- End wall of a small connector box. It holds a nine-way D-sub and the sleeve of the motor's leads.
- Datum: the connector's middle, on the outer face; u sideways, v up.
- D-sub, upright: flange 12.5 × 30.8 mm, rear body 10.7 × 19.3 mm, M3 posts at v ±12.5.
- Floor seat at v = −15.5, with screws at u = −11 and 14, 2.25 mm behind the outer face. A stop lies 4.5 mm behind that face.
- Bent cover, 0.9 mm thick: inner faces at v = 17.1 and u = −15.6. M2 screws at u = 16 on top and v = 0.5 on the side.
- Sleeve: 5 mm in diameter at u = 18.5, v = 2. Its leads already end in a plug too large to thread through.
- A motor begins at u = 22. It can shift up to 0.5 mm nearer when its worm gear is adjusted.
- Load: 100 N, pulled outward or pushed down.
- 300 a year.

Floor and cover fasten to this plate's edges, so it needs thickness. At 4.5 mm, an M2 thread in the edge has 1.25 mm of metal on each side. It is milled from 6061 and tapped round its edge in a jig.

The outline, 37 × 32.6 mm, fills the space between floor, cover and motor. One corner is cut off to clear the cover's bend.

The D-shaped cut-out is 11.4 × 20 mm and passes the connector's rear body. The posts screw straight into M3 threads in the plate, so there are no loose nuts.

The sleeve's slot is open to the side, so the plate slides over leads that already carry their plug. It is 4.8 mm wide and grips the 5 mm sleeve.

A pull of 100 N tips the plate about its lower outer edge: 100 × 15.5 / 2.25 × 14 / 25 = 386 N on the nearer floor screw, which M2 can bear.

The part in CadQuery (millimetres):

```python
"""Connector plate. From the middle of the D-sub's cut-out, on the outer face."""

import math
import cadquery as cq

PITCH = {2: 0.4, 2.5: 0.45, 3: 0.5, 4: 0.7}  # ISO metric coarse
WORM_Z = 22
TAP_DEPTH = {2: 5, 2.5: 5, 3: 6.5, 4: 7.5}  # full thread in blind holes
BOX_TO = 92
BOX_FRONT, BOX_BACK = -17.5, 20.4  # the back ends 0.6 short of the motor, which can come 0.5 nearer when its worm gear is adjusted
BOX_Z, BOX_TOP = 2, 38
COVER_T, PANEL_T = 0.91, 4.5
INSIDE_FRONT = BOX_FRONT + COVER_T
PANEL_MID = BOX_TO - PANEL_T / 2
COVER_TOP_HOLE = (PANEL_MID, 15, BOX_TOP)
COVER_SIDE_HOLE = (PANEL_MID, BOX_FRONT, 20.5)
FLOOR_SEAT_T = 2.5
FLOOR_HOLES = [(PANEL_MID, y, BOX_Z) for y in (-12, 13)]
SLEEVE_D = 5
SLOT_END = 14.5
DSUB_Y, DSUB_Z = -1, 20
DSUB_CUTOUT, DSUB_CUTOUT_R = (11.4, 20), 2.8
DSUB_POSTS = [(0, y) for y in (-12.5, 12.5)]
NX = (-1, 0, 0)
PY = (0, 1, 0)
NY = (0, -1, 0)
PZ = (0, 0, 1)
NZ = (0, 0, -1)


def blind_thread(point, normal, size, depth=None):
    """A tapped hole, drilled three pitches deeper than its thread."""
    depth = depth or TAP_DEPTH[size]
    face = cq.Plane(origin=point, normal=normal)
    thread = cq.Workplane(face).circle(size / 2).extrude(-depth)
    drill = cq.Workplane(face).circle((size - PITCH[size]) / 2).extrude(-(depth + 3 * PITCH[size]))
    return thread.union(drill)


def d_outline(width, length, radius):
    """The D of a D-sub: its flanks lean 10 deg, its wide side is +x."""
    wide = length / 2 + radius * (math.tan(math.radians(50)) - 1)
    narrow = wide - width * math.tan(math.radians(10))
    corners = [(width / 2, -wide), (width / 2, wide), (-width / 2, narrow), (-width / 2, -narrow)]
    return cq.Sketch().polygon(corners + corners[:1]).vertices().fillet(radius).reset()


def on_panel(point):
    """A point of the product in the connector plate's coordinates."""
    x, y, z = point
    return (y - DSUB_Y, z - DSUB_Z, x - BOX_TO)


PANEL_LOW = on_panel((BOX_TO - PANEL_T, INSIDE_FRONT, BOX_Z + FLOOR_SEAT_T))
PANEL_HIGH = on_panel((BOX_TO, BOX_BACK, BOX_TOP - COVER_T))
PANEL_EDGE_HOLES = [(on_panel((cq.Vector(point) - cq.Vector(out) * t).toTuple()), turn) for point, out, t, turn in (
    (COVER_TOP_HOLE, PZ, COVER_T, PY), (COVER_SIDE_HOLE, NY, COVER_T, NX), *[(hole, NZ, FLOOR_SEAT_T, NY) for hole in FLOOR_HOLES])]

(x0, y0, _), (x1, y1, _) = PANEL_LOW, PANEL_HIGH
slot_x, slot_y, _ = on_panel((BOX_TO, SLOT_END, WORM_Z))

# grips the lead sleeve
slot = (
    cq.Workplane("XY")
    .center(x1, slot_y)
    .slot2D(2 * (x1 - slot_x), SLEEVE_D - 0.2)
    .extrude(-PANEL_T)
)
dsub = cq.Workplane("XY").placeSketch(d_outline(*DSUB_CUTOUT, DSUB_CUTOUT_R)).extrude(-PANEL_T)

plate = (
    cq.Workplane("XY")
    .polyline([(x0, y0), (x1, y0), (x1, y1), (x0 + COVER_T, y1), (x0, y1 - COVER_T)])  # one corner clears the cover's bend
    .close()
    .extrude(-PANEL_T)
    .cut(slot)
    .cut(dsub)
    .cut(cq.Workplane("XY").pushPoints(DSUB_POSTS).circle(3 / 2).extrude(-PANEL_T))
)
for point, normal in PANEL_EDGE_HOLES:
    plate = plate.cut(blind_thread(point, normal, 2))

result = plate
```
